This part closes the top of a five-wheel bay in a heavy transporter's welded frame. We need 24 a year, for indoor use.

Datum: vehicle centreline x = 0, bay middle y = 0, floor z = 0, in mm.
- Below: a 20 mm side wall, outer face x = 950, and cross webs at y = ±202.5 and ±607.5, all ending at z = 390.
- Ends: crossbeams, inner faces y = ±975.
- Above: removable covers at z = 410, held by M6 screws at x = 763, y = 0, ±590, ±625 and x = 807, y = ±325.
- Suspensions at y = 0, ±405, ±810. Each has two posts at x = 885.2, 120 either side, standing in a plate below. Their 44.9 mm heads drop in from above, are turned to adjust, and must be held sideways. Between them, at x = 885, a plunger pushes up with 15 kN; its seat has an M10 thread facing up.
- Loose bars end at x = 740; wheels begin at x = 1,006.

The wall ends at 390 and the covers lie at 410, so the rail is a 20 mm plate. I cut it by laser from S355, 213 x 1,950 mm, and weld it to the wall, webs and crossbeams.

The plunger sits 45 mm inboard of the wall's inner face: 15 kN x 45 mm = 675 Nm. Even if only the 195 mm between two post holes carried that, the stress would be 675,000 / 13,000 mm³ = 52 MPa.

Ten 45 mm holes hold the post heads with 0.1 mm of play, so a post can turn for adjustment but not lean. They are finished after welding, because weld shrinkage would move them off the seats below.

Five countersunk holes take the M10 screws of the plunger seats, with heads flush under the covers. Seven M6 threads run through the full 20 mm, so the cover screws need no nuts in a closed bay.

The model, in CadQuery:

```python
"""Middle rail. Here z = 0 is its underside, 390 mm above the floor; x and y are the vehicle's."""

import cadquery as cq

WHEEL_PITCH = 405
LIFT_Y = 1225
PLATE_T = 20
RAIL_IN = 745
RAIL_OUT = 958
BAY_HALF = 230
MIDDLE_HALF = LIFT_Y - BAY_HALF - PLATE_T
MIDDLE_WHEELS = [k * WHEEL_PITCH for k in range(-2, 3)]
SEAM = 1.5 * WHEEL_PITCH
SCREW_ROWS = [SEAM - 17.5, SEAM + 17.5]
EDGE_X, GUARD_SCREW_X = 763, 807
EDGE_SCREWS = [-SCREW_ROWS[1], -SCREW_ROWS[0], 0, SCREW_ROWS[0], SCREW_ROWS[1]]
GUARD_SCREWS = [-325, 325]
POST_X = 885
POST_Y = 120
POST_HEAD_D = 45
POST_THROW = 0.2
CLEAR = {10: 11}


def posts(wheels):
    return [(POST_X + POST_THROW, y + s * POST_Y) for y in wheels for s in (-1, 1)]


threads = [(EDGE_X, y) for y in EDGE_SCREWS] + [(GUARD_SCREW_X, y) for y in GUARD_SCREWS]

bar = (
    cq.Workplane("XY")
    .moveTo((RAIL_IN + RAIL_OUT) / 2, 0)
    .rect(RAIL_OUT - RAIL_IN, 2 * MIDDLE_HALF)
    .extrude(PLATE_T)
)
bar = bar.faces(">Z").workplane(origin=(0, 0, PLATE_T)).pushPoints(threads).hole(6)
bar = bar.faces(">Z").workplane(origin=(0, 0, PLATE_T)).pushPoints(posts(MIDDLE_WHEELS)).hole(POST_HEAD_D)

# Seats for ISO 10642 screws.
bar = (
    bar.faces(">Z")
    .workplane(origin=(0, 0, PLATE_T))
    .pushPoints([(POST_X, y) for y in MIDDLE_WHEELS])
    .cskHole(CLEAR[10], 2 * 1.12 * 10, 90)
)

result = bar
```
